- Stiffens the sheet-metal roof of an equipment box under a camera mast.
- Roof: aluminium sheet, 3 mm. This part lies against its inside.
- Mast socket on top of the roof: foot 60 mm across, four M5 threads on a 38 mm circle at 45 degrees. Its screws come up from inside the box, through this part and the roof.
- The roof also has four 4.5 mm holes round the mast, 76 x 78 mm apart.
- The mast with its socket and camera weighs about 1 kg and stands 600 mm high. Jolts of 3 g bend its foot with about 5 N m.
- A shaking picture is worse than a heavier part.
- Dry inside the box; five a year.

A thin roof bends under a mast's foot like the lid of a tin, and the camera 600 mm up magnifies every tilt. The cure is thickness. At 8 mm this plate is (8/3)³, about 19 times, as stiff as the 3 mm sheet.

It is a 92 x 94 mm rectangle of 6061 with 6 mm corners, laser-cut. This is well beyond the socket's 60 mm foot, so the bending reaches the sheet over a wider frame.

The mast's screws pass through four 5.5 mm holes and clamp socket, roof and plate into one stack. At 5 N m the worst loaded screw pulls with only about 130 N. Near the corners, four M4 threads take screws from above through the roof. They hold the plate in place before the mast goes on and tie its rim to the sheet afterwards. The threads are in the plate, so nobody has to hold nuts inside the box. It is only tumbled, as it stays dry.

The model, in CadQuery:

```python
"""Mast plate."""

import cadquery as cq

FRAME_T = 8
MAST_PCD = 38
MAST_PLATE_HOLES = (76, 78)

plate = (
    cq.Workplane("XY")
    .rect(MAST_PLATE_HOLES[0] + 16, MAST_PLATE_HOLES[1] + 16)
    .extrude(FRAME_T)
    .edges("|Z")
    .fillet(6)
)
top = cq.Workplane("XY", origin=(0, 0, FRAME_T))
plate = plate.cut(
    top.polarArray(MAST_PCD / 2, 45, 360, 4).circle(5.5 / 2).extrude(-FRAME_T)
)
plate = plate.cut(
    top.rect(*MAST_PLATE_HOLES, forConstruction=True)
    .vertices()
    .circle(4 / 2)
    .extrude(-FRAME_T)
)

result = plate
```
